Two of these contacts under the nose of a floor robot take charging current from its dock.

- The dock presses a sprung contact upward against each pad, at 19 V and 0.6 A.
- The robot may stop up to 8 mm off sideways and 6 mm off fore and aft, and must still charge.
- The pad lies against the outside of a floor of ABS plastic, 1.6 mm thick there, in a recess 28 mm wide and 24.6 mm long. The floor may be pierced.
- A lead is soldered to it on the inside.
- Wet floors are mopped beneath it, and the dock's contact wipes it every day.
- 240,000 are needed a year.

Current, solder and a tight fold all point to brass. I blank it from 0.4 mm strip and bend it on the same machine, which suits 240,000 a year, then plate it with 5 µm of nickel against damp and wiping.

The face is 21 by 17 mm. From its centre that gives 10.5 mm sideways and 8.5 mm fore and aft, more than the 8 and 6 mm the robot may miss by. The corners are rounded to 2.5 mm.

A tab 4 mm wide stands up at each end, passes through the floor and is folded outward over its inner face. The gap between pad and fold is 1.6 mm, the floor's own thickness, so the pad is clamped without screws or glue. One tab also takes the lead, on the side that the fold turns upward. It must be soldered while the tab still stands straight, and the tab folded once the joint is cold: solder melts at about 220 °C and ABS softens near 100 °C, so heating a folded tab would sink it into the floor and loosen the clamp.

The model, in FreeCAD:

```python
"""Charging pad. Its two tabs pass through the belly and are folded over."""

import FreeCAD as App
import Part
from FreeCAD import Vector

WALL = 2.5
BELLY = 10
FLOOR = BELLY + WALL
PAD = (21, 17)
PAD_T = 0.4
PAD_TAB = 4
PAD_Z = 10.5

PAD_LEG = FLOOR - PAD_Z + PAD_T / 2
PAD_FOLD = 2.6


def bend(strip, corners, r):
    """The strip with its edges across the (x, z) corners rounded, on both tabs."""
    edges = [e for e in strip.Edges
             if any(Vector(abs(e.CenterOfMass.x), e.CenterOfMass.y, e.CenterOfMass.z)
                    .distanceToPoint(Vector(a, 0, b)) < 1e-4 for a, b in corners)]
    return strip.makeFillet(r, edges)


x, t = PAD[0] / 2 + 0.6, PAD_T

plate = Part.makeBox(PAD[0], PAD[1], t, Vector(-PAD[0] / 2, -PAD[1] / 2, 0))
plate = plate.makeFillet(2.5, [e for e in plate.Edges if e.BoundBox.ZLength > t / 2])

# the bent strip, with inside radius t at each corner
inside = [(x - t / 2, t), (x + t / 2, PAD_LEG - t / 2)]
outside = [(x + t / 2, 0), (x - t / 2, PAD_LEG + t / 2)]
tip = [(x + PAD_FOLD, PAD_LEG + t / 2), (x + PAD_FOLD, PAD_LEG - t / 2)]
half = [inside[0], outside[1]] + tip + [inside[1], outside[0]]
line = half + [(-a, b) for a, b in half[::-1]]
points = [Vector(a, -PAD_TAB / 2, b) for a, b in line]
strip = Part.Face(Part.makePolygon(points + points[:1])).extrude(Vector(0, PAD_TAB, 0))
strip = bend(strip, inside, t)
strip = bend(strip, outside, 2 * t)

result = plate.fuse(strip).removeSplitter()
Part.show(result)
```
